The right front wheel arm of a delivery robot swings between two plates, and this outer one supports the far end of the pin that stops the arm. With the pivot as zero, a 25.95 mm round cap on the pivot axle supports the plate; the 12 mm stop pin lies 53 mm ahead and 17 mm below, has an M6 thread in its end and reaches 2 mm past the plate's inner face, and a block behind the pivot offers another M6 thread 30 mm behind and 31 mm below. A kerb taken at speed puts 3.2 kN on the pin, half of it on this plate; the tyres pass 10 mm outside the plate's inner face, road salt is usual, and 150 are wanted a year.

With only 2 mm of pin in the plate, 1.6 kN bears on 12 × 2 mm: 67 MPa. S355 takes that with room to spare, and is cut by laser without tooling.

The plate is 6 mm thick, which leaves 4 mm to the tyres. A raised screw head would nearly touch them, so both M6 screws are countersunk. The pin's seat is milled 2 mm into the inner face. The pin then pushes on the seat's wall, and its screw only clamps.

A 26 mm hole fits round the axle's cap. Cap, pin and rear screw form a wide triangle, so the plate can't twist under the pin's load.

The outline reaches 66 mm ahead, to surround the pin, and 41 mm behind. It rises to 74 mm in a rounded top. The corners have radii of 10 to 30 mm, and paint keeps off the salt.

The part in FreeCAD (millimetres):

```python
"""Right mount cheek. The rounded plate behind a front wheel."""

import math

import FreeCAD as App
import Part
from FreeCAD import Vector

CHEEK_T = 6
SPACER_D = 26
FRONT_STOP = (53, -17)
PIN_D = 12
PIN_PILOT = 2
SEAT_SCREW = (-30, -31)
CLEAR = {3: 3.4, 4: 4.5, 5: 5.5, 6: 6.6, 8: 9}


def outline(points, radii):
    """A closed polygon with rounded corners."""
    corners = [Vector(x, y, 0) for x, y in points]
    arcs = []
    ends = []
    for i, (corner, radius) in enumerate(zip(corners, radii)):
        if not radius:
            arcs.append(None)
            ends.append((corner, corner))
            continue
        back = (corners[i - 1] - corner).normalize()
        ahead = (corners[(i + 1) % len(corners)] - corner).normalize()
        half = back.getAngle(ahead) / 2
        setback = radius / math.tan(half)
        start = corner + back * setback
        end = corner + ahead * setback
        middle = corner + (back + ahead).normalize() * (radius / math.sin(half) - radius)
        arcs.append(Part.Arc(start, middle, end).toShape())
        ends.append((start, end))

    edges = []
    for i, arc in enumerate(arcs):
        if arc:
            edges.append(arc)
        edges.append(Part.LineSegment(ends[i][1], ends[(i + 1) % len(ends)][0]).toShape())
    return Part.Face(Part.Wire(edges))


def drill(d, depth, places):
    return [Part.makeCylinder(d / 2, depth, Vector(x, y, z - depth)) for x, y, z in places]


def countersink(d, depth, places):
    """A clearance hole with the cone of ISO 10642."""
    height = 0.62 * d
    cones = [Part.makeCone(d / 2, 1.12 * d, height, Vector(x, y, z - height)) for x, y, z in places]
    return drill(CLEAR[d], depth, places) + cones


cheek = outline(
    [(-41, -42), (8, -56), (66, -28), (66, 20), (44, 34), (16, 78), (-38, 66), (-41, 20)],
    [14, 24, 14, 10, 30, 30, 28, 0],
).extrude(Vector(0, 0, CHEEK_T))

holes = drill(SPACER_D, CHEEK_T, [(0, 0, CHEEK_T)])
holes += drill(PIN_D, PIN_PILOT, [(*FRONT_STOP, PIN_PILOT)])
holes += countersink(6, CHEEK_T, [(*p, CHEEK_T) for p in (FRONT_STOP, SEAT_SCREW)])
for hole in holes:
    cheek = cheek.cut(hole)

result = cheek
Part.show(result)
```
